This piece keeps enamelled wire off the sharp edges of a steel ring core, 82 mm outside, 50 mm inside and 32 mm high. Two identical pieces cover one core, pushed on from opposite ends; measured from the core's end face, each may reach 16 mm along the walls before it meets its twin. The core is wound from 0.3 mm strip, so a wall can stand out by that much where the strip starts or stops. Then 1,285 turns of 0.425 mm wire are wound tightly over both pieces, which may add no more than 2 mm to any wall. They must insulate, resist flame and bear 130 °C. Yearly need: 40,000.

A channel ring covers the end face and both walls at once. I mould it in flame-retardant PA6 with 30% glass, which stays stiff under the winding when hot. At 40,000 a year one tool for both ends is well used.

The wall is an even 0.9 mm. I leave 0.45 mm of play a side, which clears the 0.3 mm step at the strip's ends. The skirts are 15.8 mm long, so two caps leave only a 0.4 mm gap at the middle and back the wire over nearly the whole height.

Both skirts lean out by 0.75° toward their lips, so the channel opens as it leaves the mould. That adds 0.2 mm, and the total on a wall is about 1.55 mm. The outer corners have a 0.9 mm radius, twice the wire's diameter. The inner corners have 0.45 mm, equal to the play, so with the core centred its square edge sits on the flat floor and not on the fillet.

The model, in FreeCAD:

```python
"""Core cap. A channel ring that keeps the wire off the core; z = 0 lies on the core's end face."""

import math
import FreeCAD as App
import Part
from FreeCAD import Vector

CORE_OD = 82
CORE_ID = 50
CORE_H = 32
CAP_WALL, CAP_PLAY, CAP_DRAFT = 0.9, 0.45, 0.75
CAP_SKIRT = CORE_H / 2 - 0.2  # the two caps all but meet, and back the primary over its whole height

r0, r1 = CORE_ID / 2 - CAP_PLAY, CORE_OD / 2 + CAP_PLAY
flare = CAP_SKIRT * math.sin(math.radians(CAP_DRAFT))


def circles_at(shape, z):
    return [e for e in shape.Edges
            if isinstance(e.Curve, Part.Circle)
            and all(abs(v.Z - z) < 1e-4 for v in e.Vertexes)]


points = [(r0 - CAP_WALL, CAP_WALL), (r0 - CAP_WALL - flare, -CAP_SKIRT), (r0 - flare, -CAP_SKIRT), (r0, 0),
          (r1, 0), (r1 + flare, -CAP_SKIRT), (r1 + CAP_WALL + flare, -CAP_SKIRT), (r1 + CAP_WALL, CAP_WALL)]
channel = Part.Face(Part.makePolygon([Vector(x, 0, z) for x, z in points + points[:1]]))
cap = channel.revolve(Vector(0, 0, 0), Vector(0, 0, 1), 360)
cap = cap.makeFillet(CAP_WALL, circles_at(cap, CAP_WALL))
cap = cap.makeFillet(CAP_PLAY, circles_at(cap, 0))

result = cap
Part.show(result)
```
